We need the members that run front to back in the base frame of a floor-standing assembly machine, three at the bottom and three at the top. Each bridges a clear gap of 1,020 mm between flat faces of 40 mm square mild steel tubes. At the machine's ends, sheet panels are set between these members and the legs, 5 mm behind their outer faces, so those faces must line up.

The worst load comes while the 655 kg machine is rolled over an uneven floor and rests on two diagonal castors. One castor then puts 3.2 kN into a plate that joins the member's side. The plate's middle is 55 mm from the member's end, and the swivelling wheel can stand up to 155 mm from its centre line. Assume no help from the neighbouring tube. The joined frame later passes through a coating oven as one piece. We build 12 machines, so 72 pieces a year.

The off-centre castor makes this mainly a torsion problem: 3.2 kN × 155 mm = 496 N·m. A closed section suits that, and 40 × 40 mm tube lines up with the legs.

With a 4 mm wall, the shear stress is 496,000 / (2 × 36² × 4) = 48 MPa, low for S235. Bending near the end adds about 30 MPa. An open angle or channel of this size would twist far more.

The piece is sawn square to 1,020 mm so that both ends butt on the neighbouring tubes and can be welded all round. That seals the tube, and air trapped inside would blow through the last of the weld and expand again in the oven. One 3.5 mm vent through one wall, at mid-length, lets it out. Nothing else needs machining.

CAD program (FreeCAD, mm):

```python
"""Cross tube."""

import FreeCAD as App
import Part
from FreeCAD import Vector

DEPTH = 1100
TUBE, TUBE_R = 40, 5
TUBE_WALL = 4
SPAN_Y = DEPTH - 2 * TUBE


def rounded_bar(size, radius):
    """Square bar along Y, centred on the origin, with its long edges rounded."""
    bar = Part.makeBox(size, SPAN_Y, size, Vector(-size / 2, -SPAN_Y / 2, -size / 2))
    long_edges = [e for e in bar.Edges if e.BoundBox.YLength > SPAN_Y / 2]
    return bar.makeFillet(radius, long_edges)


def make_cross_tube():
    tube = rounded_bar(TUBE, TUBE_R).cut(rounded_bar(TUBE - 2 * TUBE_WALL, TUBE_R - TUBE_WALL))
    vent = Part.makeCylinder(3.5 / 2, TUBE_WALL, Vector(0, 0, TUBE / 2 - TUBE_WALL))  # a vent for welding
    return tube.cut(vent)


result = make_cross_tube()
Part.show(result)
```
